Please design the main structural piece of a walking robot's thigh. It hangs on the hip roll drive and holds the drive that turns the lower leg.

Datum: the hip roll axis, which runs fore and aft, at the limb's middle. The roll drive's output face is 33 mm ahead: six M4 on a 30 mm circle, the first straight up, and two 4 mm dowels on that circle to left and right. A lead comes out of its centre, needs a 12 mm hole for its grommet, and must reach the lower drive's top end, 65 mm below the axis. The roll drive's housing, 75 across and 75 deep, stays clear; the output face lies 4.5 inside its front, in a round opening 45.5 across.

The lower drive is 57.94 in diameter and enters from below. Its nose stops 101.5 down; six radial M4, the first 30° off the front, hold it 95 down, and a 5 mm key pin points forward 98 down. A rear ear bolts on with four M4, 37 and 52.5 down, 27.5 to each side, on a plane 16 behind the middle. A cover takes two M3, 79 down, 9 to each side, 32.5 behind.

Peak: 53 N m from the hip, 0.8 kN from the ear. 6,000 a year.

The hip's torque arrives on a face at the front and leaves through a tube below, past a housing that must stay free. A hollow hood with 3 mm walls joins the two: open at the top and behind, it passes round the housing. At 6,000 a year it is an aluminium die-casting.

At the top is an ear with a 28 mm radius and a pad that reaches back to the output face. A pocket leaves 4.5 mm of metal under the six screw heads. A window of about 15 by 28 mm in the hood's front lets the lead dive inside to the lower drive.

The sleeve for that drive has a 3 mm wall and is bored to 58 mm, which leaves 0.06 of play. A slot open at its mouth takes the key pin, so the radial holes meet.

Four posts grow out of the hood for the rear ear, tapped M4 by 12 deep, and webs tie them to the sleeve. Their ends are faced in one plane. Two small bosses on the sleeve take the cover.

The part in FreeCAD (millimetres):

```python
"""Thigh frame."""

import math
import FreeCAD as App
import Part
from FreeCAD import Vector

THIGH = 118
GAP = 0.5
DRAFT = 1.5  # every shell leans in from its parting
EAR_IN = 38.5
THIGH_FORK = -28

KEY_D = 5
KEY_PLAY = 0.08
SLEEVE_LEAD_IN = (0.8, 2)
NOSE_BACK = 16.5
SIDE_ANGLES = range(30, 360, 60)
LARGE_SHOULDER = 43  # of flange and carrier, on the bearing's inner ring
LARGE_SCREWS = (4.5, 6, 30)  # hole, count, circle
LARGE_PIN = 4
LARGE_CUP = 39
CABLE_HOLE = 12
YAW_OD, YAW_KEY_Z, YAW_GEAR_BACK, YAW_END = 58, -20, -25, -52.6
LEG_OUTPUT = 33
CARRIER_WALL = 3
THIGH_SLEEVE, THIGH_EAR_R, THIGH_WINDOW = (NOSE_BACK - THIGH, -70), 28, (-57, -42, -14, 14)
THIGH_FRAME_ROWS = [(-75, -32.7, 32.7, 32.7, 2), (-66, -32.7, 32.7, 35, 2.15), (-52, -32.5, 32.5, 39.5, 2.7), (-40, -32.3, 32.3, 41.8, 3.6), (-28, -32, 32, 42, 5)]
THIGH_POSTS = [(x, y) for x in (-37, -52.5) for y in (-27.5, 27.5)]
POST_END = 16
THIGH_SEATS, THIGH_SEAT = [(-79, -9), (-79, 9)], 32.5  # where the cover is screwed to the frame, from behind
PLATE = 4
SUNK = 0.2
THREADS = {3: 0.5, 4: 0.7}
SUNK_HEAD, SUNK_HOLE = 8.96, 4.5
STOCK, CAST_DRAFT, FAR = 0.4, 2, 400

ORIGIN, X, Y, Z = Vector(0, 0, 0), Vector(1, 0, 0), Vector(0, 1, 0), Vector(0, 0, 1)


def slope(degrees=DRAFT):
    return math.tan(math.radians(degrees))


def even(rows, count):
    """Rows at even steps, on curves that pass through the given ones and never overshoot them."""
    steps = [math.hypot(b[0] - a[0], max(abs(v - u) for u, v in zip(a[1:4], b[1:4]))) for a, b in zip(rows, rows[1:])]
    rates = [[(v - u) / h for u, v in zip(a, b)] for a, b, h in zip(rows, rows[1:], steps)]
    slopes = [rates[0], *([2 * p * q / (p + q) if p * q > 0 else 0 for p, q in zip(a, b)] for a, b in zip(rates, rates[1:])), rates[-1]]
    out = []
    for i in range(count):
        s, k = i * sum(steps) / (count - 1), 0
        while k < len(steps) - 1 and s > steps[k]:
            s, k = s - steps[k], k + 1
        t, h = s / steps[k], steps[k]
        out.append([(1 + 2 * t) * (1 - t) ** 2 * a + t * (1 - t) ** 2 * h * p + t * t * (3 - 2 * t) * b + t * t * (t - 1) * h * q
                    for a, b, p, q in zip(rows[k], rows[k + 1], slopes[k], slopes[k + 1])])
    return out


def arch(x, y0, y1, high, n, lean, spans=18):
    """Evenly spaced points of one section, from 1 below the parting over the crown."""
    y, half, fine = (y0 + y1) / 2, (y1 - y0) / 2, []
    lean = min(lean * high, 0.5 * half)
    for k in range(181):
        c, s = math.cos(math.radians(k)), math.sin(math.radians(k))
        r = (abs(c) ** n + abs(s) ** n) ** (-1 / n)
        fine.append(Vector(x, y + (half - lean * r * s) * r * c, (high + 1) * r * s - 1))
    run = [0.0]
    for a, b in zip(fine, fine[1:]):
        run.append(run[-1] + (b - a).Length)
    points = [fine[0]]
    for k in range(1, spans):
        s = run[-1] * k / spans
        i = sum(1 for length in run if length <= s) - 1
        points.append(fine[i] + (fine[i + 1] - fine[i]) * ((s - run[i]) / (run[i + 1] - run[i])))
    return [*points, fine[-1]]


def near(items, k):
    return items[max(k - 1, 0)], items[min(k + 1, len(items) - 1)]


def steep(a, b):
    return min(math.hypot(1, max(abs(b[1] - a[1]), abs(b[2] - a[2])) / (b[0] - a[0])), 2.5)


def body(rows, wall=0.0, count=12):
    """Half a limb along x, over the parting z = 0 and a little through it, with draft. With wall: the room inside it, which runs out at both ends."""
    rows = even(rows, count)
    grid = [arch(*row, slope() * steep(*near(rows, k))) for k, row in enumerate(rows)]
    first, last = rows[0][0], rows[-1][0]
    if wall:
        low, high = first - 0.7, last + 0.7
        inside = []
        for i, line in enumerate(grid):
            before, after = near(grid, i)
            points = []
            for j, p in enumerate(line):
                a, b = near(line, j)
                p = p + (after[j] - before[j]).cross(b - a).normalize() * wall
                if i == 0:
                    x = low
                elif i == count - 1:
                    x = high
                else:
                    x = min(max(p.x, low + 0.3 * i), high - 0.3 * (count - 1 - i))
                points.append(Vector(x, p.y, max(p.z, -1.2) if 0 < j < len(line) - 1 else -1.5))
            inside.append(points)
        grid = inside
    sections = []
    for row, line in zip(rows, grid):
        tilt = slope(1) * (first + last - 2 * row[0]) / (last - first)  # draft on both end faces
        points = [p + Vector(tilt * p.z, 0, 0) for p in line]
        spline = Part.BSplineCurve()
        spline.interpolate(Points=points, Parameters=[float(k) for k in range(len(points))])
        sections.append(Part.Wire([spline.toShape(), Part.makeLine(points[-1], points[0])]))
    return Part.makeLoft(sections, True, False, False, 8)


def turned(*points, at=(0, 0)):
    """A solid of revolution about z through (radius, z) points."""
    face = Part.Face(Part.makePolygon([Vector(r, 0, z) for r, z in [*points, points[0]]]))
    solid = face.revolve(ORIGIN, Z, 360)
    solid.rotate(ORIGIN, Z, 37)
    solid.translate(Vector(at[0], at[1], 0))
    return solid


def cone(d, z0, z1, at=(0, 0), draft=1.0):
    """A drafted round: d across at z0, wider toward z1 (narrower with a negative draft)."""
    return turned((0, z0), (d / 2, z0), (d / 2 + abs(z1 - z0) * slope(draft), z1), (0, z1), at=at)


def corners(points):
    """Each point with the directions of the sides that meet there."""
    for a, p, b in zip([points[-1], *points], points, [*points[1:], points[0]]):
        yield p, Vector(p[0] - a[0], p[1] - a[1], 0).normalize(), Vector(b[0] - p[0], b[1] - p[1], 0).normalize()


def outline(points, r=0.0, z=0.0):
    """A closed outline with rounded corners; a point's third number is its own radius."""
    bends = []
    for p, u, v in corners(points):
        corner, radius, c = Vector(p[0], p[1], z), p[2] if len(p) > 2 else r, u.dot(v)
        if radius:
            reach = radius * math.sqrt((1 - c) / (1 + c))
            middle = corner + (v - u).normalize() * (radius * (math.sqrt(2 / (1 + c)) - 1))
            bends.append((corner - u * reach, middle, corner + v * reach))
        else:
            bends.append((corner, None, corner))
    edges = []
    for (start, middle, end), following in zip(bends, [*bends[1:], bends[0]]):
        if middle is not None:
            edges.append(Part.Arc(start, middle, end).toShape())
        edges.append(Part.makeLine(end, following[0]))
    return Part.Wire(edges)


def wedge(points, z0, z1, r=0.0, draft=DRAFT):
    """A drafted prism: the outline at z0, narrower toward z1 (wider with a negative draft)."""
    shift = abs(z1 - z0) * slope(draft)
    turn = math.copysign(1, sum(a[0] * b[1] - a[1] * b[0] for a, b in zip(points, [*points[1:], points[0]])))
    far = []
    for p, u, v in corners(points):
        move = Vector(-u.y - v.y, u.x + v.x, 0) * (turn * shift / (1 + u.dot(v)))
        radius = p[2] if len(p) > 2 else r
        far.append((p[0] + move.x, p[1] + move.y, radius and max(radius - shift * math.copysign(1, turn * u.cross(v).z), 0.3)))
    return Part.makeLoft([outline(points, r, z0), outline(far, 0, z1)], True, True)


def rectangle(x0, x1, y0, y1):
    return [(x0, y0), (x1, y0), (x1, y1), (x0, y1)]


def block(x0, x1, y0, y1, z0, z1):
    return Part.makeBox(x1 - x0, y1 - y0, z1 - z0, Vector(x0, y0, z0))


def along_x(shape):
    return shape.rotated(ORIGIN, Y, 90)


def polar(r, angle):
    return r * math.cos(math.radians(angle)), r * math.sin(math.radians(angle))


def tap(d, depth, z, at):
    """A tapped hole that goes up from z."""
    r, pitch = d / 2, THREADS[d]
    core, deep = r - pitch / 2, depth + 2 * pitch
    return turned((0, z - 1), (r, z - 1), (r, z + depth), (core, z + depth), (core, z + deep), (0, z + deep + core * slope(31)), at=at)


def sleeve_holes():
    """Six countersunk screws round the gear case hold a module that sits in a sleeve."""
    face = YAW_OD / 2 + CARRIER_WALL - SUNK
    top, r, end = SUNK_HEAD / 2, SUNK_HOLE / 2, face - CARRIER_WALL - 1
    tool = turned((0, face + 0.4), (top + 0.4, face + 0.4), (r, face + r - top), (r, end), (0, end), at=(-THIGH - YAW_GEAR_BACK - 2, 0))
    return [tool.rotated(ORIGIN, X, a) for a in SIDE_ANGLES]


def key_slot():
    """Open to the sleeve's mouth: with the module's long key pin in it and its nose on the sleeve's end, the six screw holes meet."""
    half = KEY_D / 2 + KEY_PLAY
    return wedge(rectangle(THIGH_SLEEVE[0] - 3, -THIGH - YAW_KEY_Z + half + 1, -half, half), YAW_OD / 2 - 1.5, YAW_OD / 2 + CARRIER_WALL + 1, 1.5, -1)


def thigh_frame():
    """An ear on the hip roll output, a sleeve round the yaw module, and a hood that joins them, with four posts for the rear ear; x is up, z to the front."""
    (low, high), r, ear = THIGH_SLEEVE, YAW_OD / 2, EAR_IN + PLATE
    line = [(-FAR, 0), (THIGH_FORK - 3.5, 0), (THIGH_FORK - 2, EAR_IN), (FAR, EAR_IN), (FAR, FAR), (-FAR, FAR), (-FAR, 0)]
    top = Part.Face(Part.makePolygon([Vector(x, -FAR, z) for x, z in line])).extrude(Vector(0, 2 * FAR, 0))
    beyond = block(0, 120, -60, 60, -60, 60).rotated(ORIGIN, Y, DRAFT).translated(Vector(high, 0, 0))  # the sleeve's drafted end
    wide, deep = SLEEVE_LEAD_IN
    core = along_x(turned((0, high + 2), (r - 0.9, high + 2), (r - 0.3, low + deep), (r + wide, low), (r + wide, low - 1), (0, low - 1)))
    slide = core.cut(beyond)
    sleeve = along_x(cone(2 * (r + CARRIER_WALL), low, high + 2, draft=0)).cut(beyond)
    vault = body(THIGH_FRAME_ROWS, CARRIER_WALL).common(beyond)
    hood, mid_wall = body(THIGH_FRAME_ROWS).cut(vault).common(top), body(THIGH_FRAME_ROWS, CARRIER_WALL / 2)
    outside = block(-FAR, FAR, -FAR, FAR, 3, FAR).cut(mid_wall)
    posts = [cone(8, -POST_END - STOCK, ear, at, 1).cut(outside) for at in THIGH_POSTS]
    webs = [wedge(rectangle(high - 1.5, THIGH_POSTS[0][0], k * (r + 0.75), k * (r + CARRIER_WALL + 0.3)), 0, 5 - POST_END, draft=1) for k in (-1, 1)]  # from the posts down to the sleeve
    plate = wedge([(THIGH_EAR_R, -THIGH_EAR_R, THIGH_EAR_R - 0.1), (THIGH_EAR_R, THIGH_EAR_R, THIGH_EAR_R - 0.1), (-22, THIGH_EAR_R, 20), (-35, 23, 8), (-46, 10, 3),
                   (-46, -10, 3), (-35, -23, 8), (-22, -THIGH_EAR_R, 20)], EAR_IN, ear, draft=8)
    seats = [cone(12.6, -THIGH_SEAT - 2, -20, at, 3) for at in THIGH_SEATS]
    pocket, window = cone(LARGE_CUP, LEG_OUTPUT + PLATE + GAP, ear + 1, draft=7), wedge(rectangle(*THIGH_WINDOW), 25, ear + 1, 6, -CAST_DRAFT)
    land = block(THIGH_EAR_R - 2, THIGH_EAR_R + 0.6, -4, 4, EAR_IN, EAR_IN + 2.5)  # for the gate
    shoulder = cone(LARGE_SHOULDER, LEG_OUTPUT - STOCK, EAR_IN + 1, draft=5)
    raw = sleeve.multiFuse([hood, plate, land, shoulder, *seats, *posts, *webs])
    raw = raw.cut([slide, pocket, window, key_slot()]).removeSplitter()

    faces = [cone(LARGE_SHOULDER + 3, LEG_OUTPUT - 2, LEG_OUTPUT, draft=0)]
    faces += [cone(9.2, -THIGH_SEAT - 3, -THIGH_SEAT, at, 0) for at in THIGH_SEATS]
    faces += [cone(9.2, -POST_END - 1, -POST_END, at, 0) for at in THIGH_POSTS]
    bore = along_x(cone(YAW_OD, low - 1, low + 2 - YAW_END - NOSE_BACK, draft=0))

    # What a link needs on a module's output beside its screw holes: two dowel holes, and the way for the cable.
    hole, count, circle = LARGE_SCREWS
    output = [(hole, polar(circle / 2, 360 * k / count)) for k in range(count)]
    output += [(LARGE_PIN + 0.05, (0, k * circle / 2)) for k in (-1, 1)] + [(CABLE_HOLE, (0, 0))]
    holes = [cone(d, LEG_OUTPUT - 1, LEG_OUTPUT + PLATE + 1, at, 0) for d, at in output]
    holes += [tap(3, 6.5, -THIGH_SEAT, at) for at in THIGH_SEATS]
    holes += [tap(4, 12, -POST_END, at) for at in THIGH_POSTS]
    holes += sleeve_holes()
    return raw.cut(faces).cut(bore).removeSplitter().cut(holes).removeSplitter()


result = thigh_frame()
Part.show(result)
```
